Needed: the rear end of a 25 mm bore air cylinder, which also forms its pivot. The mounting shoulder is the datum.
- Pivot: 8 mm pin, 11 mm behind the shoulder, in a 16 mm wide clevis. It swings under 491 N, with blows of up to 3 kN, on two bought bushes of 8 x 10 x 6 mm.
- The same 22 mm tail carries an M22 x 1.5 thread for users who clamp it.
- One G1/8 port, square to the pin, with at least 7.4 mm of thread.
- Ahead: a stainless tube, 25 mm inside and 26.5 mm outside, whose straight end comes to 17.5 mm; permanent, airtight joint, 736 N at proof.
- The piston's bumper strikes at 21.5 mm. A 16 mm ring reaches 1 mm past that face, and a 9 mm rod stub 3.05 mm.
- Damp surroundings; units stand at 42 mm pitch.
- 20,000 a year.

I make eye, thread and end cover in one piece of 6061-T6, so the pivot load crosses no extra joint. It is turned from both ends, then the eye and port are milled, and it is anodised against damp.

Flats 15.9 mm apart fit the clevis. They leave about half of the M22 thread's circumference, which is the price of offering both mountings on one tail. The bushes sit flush in a 10 mm seat and carry 491 / (2 × 6 × 8) = 5 MPa, or 31 MPa in a blow.

Air goes from the port into a blind 10 mm bore that ends 2.5 mm short of the shoulder. Its drill point stays 6.7 mm from the bush seat, so the pivot can't leak. The port gets 10 mm of thread. A 17 mm recess, 4.5 mm deep, clears the ring and stub. The tube's end is rolled into a groove and held by a swaged lip.

The model, in build123d:

```python
"""Head cover. Z runs from the mounting shoulder toward the piston; the port lies on -Y."""

import math
from build123d import *

BORE = 25  # H8
EDGE = 0.3  # broken edges and small lead-ins
TUBE_WALL = 0.75
TUBE_D = BORE + 2 * TUBE_WALL
TUBE_TIP = 0.5  # the rolled end lies this wide on its groove's floor
COVER_FLATS = 30
COVER_D = 33.5  # over the turned corners
COVER_LENGTH = 15
COLLAR_END = 17
CRIMP_AT = 17.5  # the groove's wall; the straight tube butts here
CRIMP_FLOOR_D, CRIMP_FLOOR = 23, 0.8  # its flat floor; a 45 degree flank follows
FLANK_AT = CRIMP_AT + CRIMP_FLOOR
CRIMP_END = FLANK_AT + (BORE - CRIMP_FLOOR_D) / 2
CLINCH_NOTCH_D, CLINCH_CREST_AT = 25, 18.3  # the roller's track runs from the collar's end up to the lip's crest
CLINCH_GRIP = (23.8, 25.6)  # the lip bears on the tube between these diameters; a ring of sealant stays shut in below it
SPIGOT_END = 21.5
SPIGOT_PLAY = 0.04  # h7; it only pilots the tube, with 0.03 to 0.08 of play once anodised, which the sealant fills
SPIGOT_D = BORE - SPIGOT_PLAY
SPIGOT_LEAD = 0.6  # length of its lead-in
RECESS_D, RECESS_DEPTH = 17, 4.5  # takes the bumper's ring and the rod's stub, also with the bumper squeezed by an impact
THROAT_D, THROAT_DEPTH = 15.5, 6  # leads the air round that ring
PORT_AT = 8
PORT_D = 9.728
PORT_SINK_D = 9.9  # ISO 1179-1 G1/8 mouth, 9.8 to 10: the fitting's sealing ring lies on the flat outside it
DIMPLE_D, DIMPLE_WALL = 3.2, 0.5  # drilled just past the point
DRILL_POINT = 140
MOUNT_D = 22
MOUNT_LENGTH = 22
MOUNT_CHAMFER = 1
EYE_AT = 11  # behind the rear shoulder: ISO 6432 XC is 104 plus the stroke
EYE_WIDTH = 15.9  # ISO 6432 EW: 16 d13
EYE_SEAT = 10
GALLERY_D, GALLERY_FLOOR = 10, 2.5  # blind bore from the rear port to the piston


def tan(degrees):
    return math.tan(math.radians(degrees))


def half_section(points):
    """A section to revolve about Z, from (diameter, z) points."""
    with BuildSketch(Plane.XZ) as section:
        with BuildLine():
            Polyline([(d / 2, z) for d, z in points], close=True)
        make_face()
    return section.sketch


def on_rolled_end(d):
    """The point of that diameter on the outside of the tube's rolled end, measured from the cover's shoulder."""
    tip, knee = FLANK_AT - TUBE_TIP, CRIMP_END - TUBE_WALL * tan(45 / 2)
    return d, tip + (knee - tip) * (d - CRIMP_FLOOR_D) / (TUBE_D - CRIMP_FLOOR_D)


def block_outline():
    """A cover's turned corners, from the shoulder to the collar."""
    return [(COVER_D - 2 * EDGE, 0), (COVER_D, EDGE), (COVER_D, COVER_LENGTH - EDGE), (COVER_D - 2 * EDGE, COVER_LENGTH), (TUBE_D, COVER_LENGTH)]


def clinch_outline():
    """The collar's end and its lip, as swaged down on the tube."""
    inner_d, outer_d = CLINCH_GRIP
    return [
        (TUBE_D, COLLAR_END), (CLINCH_NOTCH_D, COLLAR_END), (TUBE_D, CLINCH_CREST_AT),
        on_rolled_end(outer_d), on_rolled_end(inner_d), (inner_d, CRIMP_AT),
    ]


def spigot_outline():
    """Crimp groove and spigot of a cover, from the groove's wall to the spigot's face."""
    return [
        (CRIMP_FLOOR_D, CRIMP_AT), (CRIMP_FLOOR_D, FLANK_AT), (SPIGOT_D, CRIMP_END - SPIGOT_PLAY / 2),
        (SPIGOT_D, SPIGOT_END - SPIGOT_LEAD), (SPIGOT_D - 2 * EDGE, SPIGOT_END),
    ]


def recess_outline(bore_d):
    """The stepped recess in a spigot, from its mouth down to the bore."""
    return [
        (RECESS_D + 2 * EDGE, SPIGOT_END), (RECESS_D, SPIGOT_END - EDGE), (RECESS_D, SPIGOT_END - RECESS_DEPTH),
        (THROAT_D, SPIGOT_END - RECESS_DEPTH), (THROAT_D, SPIGOT_END - THROAT_DEPTH),
        (bore_d, SPIGOT_END - THROAT_DEPTH - (THROAT_D - bore_d) / 2),
    ]


def cover_body(port_side, bore_d):
    """Threaded boss, block with four flats, clinched lip, spigot, recess, port and dimple."""
    with BuildPart() as cover:
        boss = [(0, -MOUNT_LENGTH), (MOUNT_D - 2 * MOUNT_CHAMFER, -MOUNT_LENGTH), (MOUNT_D, MOUNT_CHAMFER - MOUNT_LENGTH), (MOUNT_D, 0)]
        recess = recess_outline(bore_d)
        revolve(half_section([*boss, *block_outline(), *clinch_outline(), *spigot_outline(), *recess, (0, recess[-1][1])]), Axis.Z)
        Box(COVER_FLATS, COVER_FLATS, 2 * COVER_FLATS, mode=Mode.INTERSECT)
        with Locations(Plane((0, port_side * COVER_FLATS / 2, PORT_AT), z_dir=(0, port_side, 0))):
            CounterSinkHole(PORT_D / 2, PORT_SINK_D / 2, COVER_FLATS / 2, counter_sink_angle=90)
        with Locations(Plane((COVER_FLATS / 2, 0, PORT_AT), z_dir=(1, 0, 0))):
            Hole(DIMPLE_D / 2, DIMPLE_WALL)
        with Locations(Plane((COVER_FLATS / 2 - DIMPLE_WALL, 0, PORT_AT), z_dir=(-1, 0, 0))):
            Cone(DIMPLE_D / 2, 0, DIMPLE_D / 2 / tan(DRILL_POINT / 2), align=(Align.CENTER, Align.CENTER, Align.MIN), mode=Mode.SUBTRACT)
    return cover.part


with BuildPart() as cover:
    add(cover_body(-1, GALLERY_D))
    point = GALLERY_FLOOR - GALLERY_D / 2 / tan(DRILL_POINT / 2)
    revolve(half_section([(0, point), (GALLERY_D, GALLERY_FLOOR), (GALLERY_D, SPIGOT_END), (0, SPIGOT_END)]), Axis.Z, mode=Mode.SUBTRACT)
    # Flats of the eye
    with BuildSketch():
        with GridLocations(EYE_WIDTH + MOUNT_D, 0, 2, 1):
            Rectangle(MOUNT_D, MOUNT_D)
    extrude(amount=-MOUNT_LENGTH, mode=Mode.SUBTRACT)
    # Seat of the bushes, chamfered at both mouths
    with Locations(*[Plane((side * EYE_WIDTH / 2, 0, -EYE_AT), z_dir=(side, 0, 0)) for side in (1, -1)]):
        CounterSinkHole(EYE_SEAT / 2, EYE_SEAT / 2 + EDGE, EYE_WIDTH, counter_sink_angle=90)

result = cover.part
```
